- Job: the backbone of a two-legged robot's right foot. It carries the ankle and spreads the weight to a heel bar and a toe bar.
- Datum: floor level under the rear ankle pivot; y rearward, z up.
- Ankle: a 10 mm sleeve across the foot at z = 32.
- Heel bar at y = 76 and toe bar at y = −150. Each is 28 mm wide and 18 mm thick, lies on the floor across the foot, and has a vertical M6 bolt.
- Side boards, 28 mm apart, cover y = −80 to 90 from z = 18 up. Their 3.5 mm screws enter at z = 32, y = −69.5 and −44.5.
- A 4 × 15 mm screw eye in the top at y = 98, 5 mm left of the middle, is pulled up with 80 N.
- Load: 196 N, at worst all on the toe bar and 76 mm to one side.
- Only the two cross bars may touch the floor.
- One a year; indoor floors.

Twist decides this bar: 196 N at 76 mm is 15 N·m between toe bar and ankle. I use planed pine, 28 mm wide to suit the side boards and 44 mm deep. The twist gives about 1.9 N/mm² in that section, which is over twice as stiff in torsion as a 28 mm square.

The extra depth goes downward past the cross bars, so both are housed 16 mm into the underside. The housings are milled 28.2 mm wide for an easy glued fit, and their shoulders stop the bars from turning. The underside then clears the floor by 2 mm, and 28 mm of timber remains above each bar. At the toe bar the twist has only that 28 mm square to pass through: 15 N·m / (0.208 × 28³ mm³) is up to 3.3 N/mm², the highest in the bar. Clear pine shears along the grain at about 6 to 10 N/mm², so it holds, 1.8 times over at the least.

Bending is mild: 196 N × 70 mm at the front of the side boards is 13.7 N·m, or 1.5 N/mm². The bar is sawn 360 mm long, from y = −250 to 110. The sleeve, bolt and pilot holes are drilled in a jig.

CAD program (CadQuery, mm):

```python
"""Right foot bar. y = 0 is the rear ankle pivot; z = 0 is the bar's mid-height, 24 mm above the floor; x points to the robot's left."""

import cadquery as cq

STRIP = 28
EASE = 1  # radius of a planed edge
BOLT_HOLE = 6.2
LONG_SLEEVE_HOLE = 10.1
PILOT = {2.9: 2.1, 3: 2.1, 3.5: 2.5, 4: 2.8, 5: 3.5}  # by the screw's diameter
EYE_WIRE = 4
EYE_THREAD = 15
BUNGEE_X = 5
FOOT_HEEL = 110
FOOT_TOE = -250
HEEL_AT = 76
TOE_AT = -225
HEEL_EYE = 98
TOE_STAGGER = 75
FOOT_BAR_H, HOUSING_W = 44, STRIP + 0.2  # heel and toe bar are housed in the foot bar's underside, which clears the floor by 2
ANGLE_AT = -82
ANGLE_PITCH = 25

ANGLE_HOLES = [(k - 1.5) * ANGLE_PITCH for k in range(4)]
FOOT_SCREWS = [ANGLE_AT + y for y in ANGLE_HOLES[2:]]
TOES = {1: TOE_AT, -1: TOE_AT + TOE_STAGGER}
HOUSING_DEPTH = FOOT_BAR_H - STRIP
toe = TOES[-1]

top, ankle = FOOT_BAR_H / 2, HOUSING_DEPTH / 2
cross_bars = [(0, HEEL_AT), (0, toe)]

housings = (
    cq.Workplane("XY", origin=(0, 0, -top))
    .pushPoints(cross_bars)
    .box(STRIP, HOUSING_W, HOUSING_DEPTH, centered=(True, True, False))
)

side_face = cq.Workplane("YZ", origin=(STRIP / 2, 0, ankle))
top_face = cq.Workplane("XY", origin=(0, 0, top))

result = (
    cq.Workplane("XY", origin=(0, (FOOT_TOE + FOOT_HEEL) / 2, 0))
    .box(STRIP, FOOT_HEEL - FOOT_TOE, FOOT_BAR_H)
    .edges("|Y")
    .fillet(EASE)
    .cut(housings)
    .copyWorkplane(side_face)
    .pushPoints([(0, 0)])
    .hole(LONG_SLEEVE_HOLE)
    .copyWorkplane(side_face)
    .pushPoints([(y, 0) for y in FOOT_SCREWS])
    .hole(PILOT[3.5])
    .copyWorkplane(top_face)
    .pushPoints(cross_bars)
    .hole(BOLT_HOLE)
    .copyWorkplane(top_face)
    .pushPoints([(BUNGEE_X, HEEL_EYE)])
    .hole(PILOT[EYE_WIRE], EYE_THREAD + 1)
)
```
